The front caster of a robotic mower turns on a 7.8 mm stem that must also slide 10 mm down by its own weight when the nose is lifted. Please design the housing that holds its two bushes.

Heights are from the ground on the stem's axis. The bushes are 8 × 10 × 10 with a 15 × 1 flange. One is pressed in from below with its flange seat at 98, the other from above with its seat at 122.5. The housing stands on a plate at 100, which has a 17 mm hole. Above it is a dome in the tub, 31 wide at the foot and 29.9 at its flat roof, at 132, which has a 19 mm opening for the stem.

A 14 mm clip goes onto the stem from the side, at 133.5, before the housing enters the dome; it later drops to the upper bush.

Loads: 260 N upward in a knock, 30 N sideways at height 40. Damp, 40,000 a year.

Upward knocks enter at the lower bush's flange and have to reach the dome's roof. So the housing is a slim tube with six ribs that run up to 132. Their tops bear on the roof, outside its opening, with about 58 mm², which 260 N loads with 4.5 MPa. PA6-GF30 carries that easily and grips the bushes.

The ribs stop 1.5 mm under the clip's groove, so the clip can go on from the side. Inside, they keep 8.4 mm or more from the axis, which lets the 14 mm clip drop between them.

Each bush seat is 9.94 mm for a light press, with a tapered lead 2.3 long. Between the seats the bore is about 9 mm, so the stem touches only the bushes and stays free to fall.

A foot 30.7 mm across and 2.5 thick stands on the plate, and a 16 mm neck passes through its hole. Both halves of a plain mould form it; a flat on the foot keeps the gate's scar off the dome.

The model, in FreeCAD:

```python
"""Caster housing. A tube for the two bushes. It stands on the front plate, and its ribs bear in the tub's dome."""

import math
import FreeCAD as App
import Part
from FreeCAD import Vector

FLOOR_Z = 100
CASTER_HOUSING = (30.7, 32)  # diameter, height; the stem's clip goes on from the side, over its ribs
CASTER_BUSH, CASTER_BUSH_Z = (8, 10, 10, 15, 1), (98, 122.5)  # bore, outside, length, flange and its thickness; the two seats


def slope(degrees):
    return math.tan(math.radians(degrees))


def rect(x0, x1, y0, y1, z):
    return Part.makePolygon([Vector(x0, y0, z), Vector(x1, y0, z), Vector(x1, y1, z), Vector(x0, y1, z), Vector(x0, y0, z)])


def pad(x0, x1, y0, y1, z0, z1, draft):
    """A drafted extrusion from z0 to z1, which narrows toward z1."""
    inset = (z1 - z0) * slope(draft)
    return Part.makeLoft([rect(x0, x1, y0, y1, z0), rect(x0 + inset, x1 - inset, y0 + inset, y1 - inset, z1)], True, True)


def rib(x0, x1, z0, z1, thick=2, draft=0.5):
    """A rib along x from x0 to x1, rooted at z0."""
    return pad(x0, x1, -thick / 2, thick / 2, z0, z1, draft)


def turned(profile):
    """A profile of radius and height, revolved."""
    points = [Vector(r, 0, z) for r, z in profile]
    return Part.Face(Part.makePolygon(points + points[:1])).revolve(Vector(0, 0, 0), Vector(0, 0, 1), 360)


def circled(solid, count, start=0):
    return [solid.rotated(Vector(0, 0, 0), Vector(0, 0, 1), start + 360 * k / count) for k in range(count)]


(d, height), (low, high), seat = CASTER_HOUSING, CASTER_BUSH_Z, CASTER_BUSH[1] / 2 - 0.03
top, depth, lead = FLOOR_Z + height, CASTER_BUSH[2] - 0.7, 2.3

housing = turned([(seat, low + lead), (seat + 0.3, low), (7.9, low), (8, FLOOR_Z), (d / 2, FLOOR_Z), (d / 2 - 0.05, FLOOR_Z + 2.5), (7.8, FLOOR_Z + 2.5), (7.5, high), (seat + 0.3, high), (seat, high - lead),
                  (seat, high - depth), (4.6, high - depth), (4.4, low + depth), (seat, low + depth)])
fin = turned([(7, FLOOR_Z + 2), (d / 2 - 0.1, FLOOR_Z + 2), (d / 2 - 0.6, top), (8.7, top), (8.4, high - 1), (7, high - 1)]).common(rib(6, d, FLOOR_Z, top + 1, 2.4))
housing = housing.fuse(circled(fin, 6)).removeSplitter()
housing = housing.cut(pad(-10, 10, d / 2 - 0.7, d, FLOOR_Z - 1, FLOOR_Z + 3, draft=-0.5))  # a flat that keeps the gate's scar off the tub

result = housing
Part.show(result)
```
